See-through lid for a machine hood, to keep hands out and let light in. Sixty a year.

It drops into a frame whose clear opening is 740 × 440 mm. Ten plastic clips stand inside the frame, each with an M5 thread 11 mm from the frame's inner face. From the centre of the opening, x along the long side:
- six on the long sides, at x = −284, 0 and 284;
- four on the short sides, at y = 5 and 111.

The clips' top faces are 7 mm below the top of the frame, and the lid should not stand above it. The frame is aluminium. The hall goes from 10 to 40 °C. There is no load except the lid's own weight and dust; nobody stands on it. It should match the blue-tinted doors.

Acrylic grows about three times as much as the aluminium round it. Over 740 mm and 30 K the difference is 740 × 47 × 10⁻⁶ × 30 = 1.0 mm. So the pane is 738 × 438 mm, with 1 mm free on every side, and its ten holes are 7 mm for M5 screws, which leaves 1 mm round each shank. Tight holes would crack at the corners on a warm day.

I choose 5 mm tinted acrylic, laser cut. The laser leaves a clear, smooth edge that needs no finishing. Polycarbonate is tougher but chars under the laser, and nothing strikes a roof here.

On clips 7 mm down, 5 mm of pane ends 2 mm below the top of the frame; only the low screw heads rise 0.8 mm above it. The pane weighs 1.9 kg. Carried only by its clips, it sags about 1 mm. The hole pattern simply follows the clips, so the pane fits only one way round, whichever face is up.

The part in CadQuery (millimetres):

```python
"""Roof pane."""

import cadquery as cq

BOTH = (-1, 1)
WIDTH = 800
PROFILE = 30
HOOD_D = 500
HOOD_RAIL_L = WIDTH - 2 * PROFILE
HOOD_SIDE_L = HOOD_D - 2 * PROFILE
PANE_T = 5
PANE_PLAY = 1
CLIP_REACH = 11
CLIPS_X = (-284, 0, 284)
CLIPS_Y = (5, 111)

ROOF_HOLES = [(x, s * (HOOD_SIDE_L / 2 - CLIP_REACH)) for s in BOTH for x in CLIPS_X] + [(s * (HOOD_RAIL_L / 2 - CLIP_REACH), y) for s in BOTH for y in CLIPS_Y]

pane = (
    cq.Workplane("XY")
    .rect(HOOD_RAIL_L - 2 * PANE_PLAY, HOOD_SIDE_L - 2 * PANE_PLAY)
    .pushPoints(ROOF_HOLES)
    .circle(7 / 2)
    .extrude(PANE_T)
)

result = pane
```
